- Holds an antenna jack below a drone's belly plate, so that the antenna can be used with the cover round it on or off.
- Datum: the plate's underside, midway between two screw holes 5 mm apart in x. The plate is 1 mm thick; screws are 2.2 x 6.5 mm tapping, from above.
- Jack axis: upright, at x = -2, y = 8.5. Its hexagon, 8 mm across flats and 2 mm high, rests 33.5 mm down. Its 6.35 mm thread points down for 9 mm, and its lead leaves upward.
- A nut 2 mm thick clamps it. The antenna then needs 4.5 mm of thread.
- Room: x = -9 to 6. From 30.8 mm down, a rib of the cover also bounds it at y = -3.9.
- Load: a 6 g antenna, screwed on by fingers again and again.
- Make 60 a year.

The jack hangs well below the plate and off to one side, so the part is a post with a foot. Sintered PA12 makes that in one piece. It is printed with its length in the layers, so a knock on the antenna does not pull the layers apart.

The post is 10 x 6 mm, with a window 6 mm wide that leaves two 2 mm legs. Its top has two 1.7 mm pilots, 6.5 mm deep, for screws that enter by 5.5 mm.

At the bottom a seat 12 mm across reaches back to the jack's axis. It is 2 mm thick, because 9 mm of thread less the seat and the 2 mm nut leaves 5 mm, and the antenna needs 4.5. A rim 1.5 mm high round a hexagonal pocket, 8.4 mm across flats, keeps the jack from turning each time the antenna is screwed on. Above the seat it is open, for the lead.

The model, in build123d:

```python
"""Antenna post. Holds the antenna's jack under the belly plate, with the cover on or off.

Drawn in the drone's frame: the brief's datum lies at x = 41, y = -49.5, z = -13."""

from build123d import *

GAP = 0.2  # play on each side of the jack
BOND = 2 * GAP  # the same across its pocket and its hole
SMALL_PILOT = 1.7
SMALL_BOSS = 5
CLAMP_H = 12
PLATE_T = 1
BELLY = -CLAMP_H - PLATE_T
ANTENNA_AT = (39, -41)
SMA_D = 6.35
SMA_HEX = 8
ANTENNA_POST, JACK_Z, JACK_SEAT = (41, -49.5, 10, 6), -46.5, (12, 2, 1.5)  # x, y, width, length; the seat's diameter, thickness and rim
POST_SCREWS = [(ANTENNA_POST[0] + s * SMALL_BOSS / 2, ANTENNA_POST[1]) for s in (-1, 1)]


def discs(centres, d, plane=Plane.XY):
    with BuildSketch(plane) as s:
        with Locations(*centres):
            Circle(d / 2)
    return s.sketch


def panes(windows, radius, plane=Plane.XY):
    """Rectangles (x, y, width, length) with rounded corners."""
    with BuildSketch(plane) as s:
        for x, y, width, length in windows:
            with Locations((x, y)):
                RectangleRounded(width, length, radius) if radius else Rectangle(width, length)
    return s.sketch


def level(z):
    return Plane.XY.offset(z)


(x, y, width, length), (d, seat, rim) = ANTENNA_POST, JACK_SEAT
with BuildPart() as p:
    extrude(panes([ANTENNA_POST], 1, level(BELLY)), JACK_Z - seat - BELLY)
    extrude(panes([(x, (BELLY + JACK_Z) / 2 - 1.5, width - 4, BELLY - JACK_Z - 14)], 2, Plane.XZ.offset(-y)), length, both=True, mode=Mode.SUBTRACT)
    with BuildSketch(level(JACK_Z - seat)):
        add(discs([ANTENNA_AT], d))
        add(panes([(x, (y + ANTENNA_AT[1]) / 2 - 1, width - 2, ANTENNA_AT[1] - y)], 0))
    extrude(amount=seat + rim)
    with BuildSketch(level(JACK_Z)):  # keeps the jack from turning
        with Locations(ANTENNA_AT):
            RegularPolygon((SMA_HEX + BOND) / 2, 6, major_radius=False)
    extrude(amount=rim, mode=Mode.SUBTRACT)
    extrude(discs([ANTENNA_AT], SMA_D + BOND, level(JACK_Z)), -seat, mode=Mode.SUBTRACT)
    extrude(discs(POST_SCREWS, SMALL_PILOT, level(BELLY)), -6.5, mode=Mode.SUBTRACT)

result = p.part
```
